A welder cranks the tilt of a positioner by a 120 mm handwheel, about 21 turns from end to end. The wheel needs a grip that spins in the hand.

- Pin: fixed in the wheel, 45 mm from its centre. Its plain shank is 8 mm in diameter and 50 mm long, from the wheel's boss to the pin's own 13 mm head. The grip turns on it and must not bind at either end.
- Hand force: up to 80 N, square to the pin.
- Used with welding gloves, close to the torch: hot spatter lands on it.
- Turned by hand only, for short spells, with no regular oiling.
- 1,000 a year.

Spatter rules out a plastic grip, which would melt and pit, so this one is steel. It is cut from 15 mm bright bar, drilled through and chromed against rust.

It is 49.6 mm long on a 50 mm shank, which leaves 0.2 mm at each end. The pin can then be tightened fully without pinching the grip.

The bore is 8.2 mm on the 8 mm pin. At 80 N the pressure is 80 / (8 x 49.6) = 0.2 MPa, low enough at hand speed to run steel on steel without a bush. The wall is 3.4 mm.

Both ends have a 1 mm chamfer, so no sharp edge catches the glove. The outside is a plain cylinder: the grip turns on its pin while the hand stays still around it, so it needs no knurl.

CAD program (build123d, mm):

```python
"""Grip."""

from build123d import *

GRIP_D = 15
GRIP_L = 50
CUT = Mode.SUBTRACT


def outline(points):
    """A polygon; a third number rounds that corner."""
    with BuildSketch(mode=Mode.PRIVATE) as sketch:
        Polygon(*[p[:2] for p in points], align=None)
        for x, y, r in (p for p in points if len(p) == 3):
            fillet(sketch.vertices().sort_by_distance((x, y, 0))[0], r)
    return sketch.sketch


def prism(shape, z0, z1, at=((0, 0),), on=Plane.XY, mode=Mode.ADD):
    with BuildSketch(on.offset(z0)) as sketch:
        with Locations(*at):
            add(outline(shape) if isinstance(shape, list) else shape)
    extrude(sketch.sketch, z1 - z0, dir=on.z_dir, mode=mode)


def boss(d, z0, z1, at=((0, 0),), on=Plane.XY, mode=Mode.ADD):
    prism(Face(Wire.make_circle(d / 2)), z0, z1, at, on, mode)


def hole(d, z0, z1, at=((0, 0),), on=Plane.XY):
    boss(d, z0, z1, at, on, CUT)


with BuildPart() as grip:
    boss(GRIP_D, 0, GRIP_L - 0.4)
    chamfer(grip.edges().filter_by(GeomType.CIRCLE), 1)
    hole(8.2, 0, GRIP_L)

result = grip.part
```
